- Closes the charging port on the back of a prosthetic knee against rain and dirt; opened daily by wearers with weak hands, and never to be lost.
- Datum: the port's centre on the outer face of the rear panel.
- The port is a round bore of about 10.1 mm; its contacts begin 3.2 mm below the face.
- The panel has a 3 mm hole 13.5 mm above the port. It is 1.1 mm deep and opens behind into a pocket 5.6 mm wide and 1.3 mm deep.
- The panel's lower edge is 13 mm below the datum; the lowest button begins 23.7 mm above it.
- 1,500 a year.

One soft piece can be plug, hinge and leash together, and silicone stays supple through years of daily bending. It is moulded in one shot.

The plug is 10.3 mm across, 0.2 mm tight in the bore, and 2.5 mm long, so it ends 0.7 mm short of the contacts. A disc of 14 mm covers the rim.

From the disc a tether 5 mm wide and 1.2 mm thick runs up to the small hole. Its peg has a neck of 3.1 mm and a mushroom head 5 mm across with a tapered tip. The head squeezes through the 3 mm hole and opens in the pocket, where it stays when the cover is pulled.

On the lower side a strip of the same width stands out 2.5 mm beyond the disc. That is the tab for a fingernail, and it stays 3.5 mm inside the panel's edge. Flat on the panel it would fail weak hands, with no gap for the nail. So its underside stands 1 mm off the panel over the whole 2.5 mm. The tab is 1.2 mm thick like the tether, which puts its top 2.2 mm above the panel, and its root starts on the disc, 4.5 mm inside the edge.

The part in FreeCAD (millimetres):

```python
"""Port cover. The port's centre on the panel's outer face lies at (0, 64.8, 113); +y points out of the panel, to the knee's rear, and +z up."""

import FreeCAD as App
import Part
from FreeCAD import Vector

PANEL_UNDER = 62.4
PANEL_FACE = 64.8
PORT_Z = 113
PORT_BORE = 10
PORT_PEG_Z = 126.5
TAB_GAP = 1  # between the panel and the tab, for a fingernail
PEG_D, PEG_HEAD_D, PEG_POCKET = 3, 5, (5.6, 1.3)  # the mushroom head of the port cover's tether

REAR = Vector(0, 1, 0)
FRONT = Vector(0, -1, 0)


def slot(y, low, high, width):
    """An upright slot face at y, with its end arcs centred at the heights low and high."""
    r = width / 2
    a, b = Vector(r, y, low), Vector(-r, y, low)
    c, d = Vector(-r, y, high), Vector(r, y, high)
    edges = [
        Part.Arc(a, Vector(0, y, low - r), b).toShape(),
        Part.LineSegment(b, c).toShape(),
        Part.Arc(c, Vector(0, y, high + r), d).toShape(),
        Part.LineSegment(d, a).toShape(),
    ]
    return Part.Face(Part.Wire(edges))


disc = Part.makeCylinder(PORT_BORE / 2 + 2, 1.2, Vector(0, PANEL_FACE, PORT_Z), REAR)
tether = slot(PANEL_FACE, PORT_Z, PORT_PEG_Z, 5).extrude(REAR * 1.2)

# the tab, rooted on the disc
tab_z = PORT_Z - PORT_BORE / 2 - 1
tab = slot(PANEL_FACE + TAB_GAP, tab_z - 1, tab_z + 1, 5).extrude(REAR * 1.2)

plug = Part.makeCylinder(PORT_BORE / 2 + 0.15, 2.5, Vector(0, PANEL_FACE, PORT_Z), FRONT)

neck = PANEL_FACE - PANEL_UNDER - PEG_POCKET[1]
peg = [
    Part.makeCylinder(PEG_D / 2 + 0.05, neck, Vector(0, PANEL_FACE, PORT_PEG_Z), FRONT),
    Part.makeCylinder(PEG_HEAD_D / 2, 0.6, Vector(0, PANEL_FACE - neck, PORT_PEG_Z), FRONT),
    Part.makeCone(PEG_HEAD_D / 2, PEG_D / 2, 0.6, Vector(0, PANEL_FACE - neck - 0.6, PORT_PEG_Z), FRONT),
]

result = disc.multiFuse([tether, tab, plug, *peg]).removeSplitter()
Part.show(result)
```
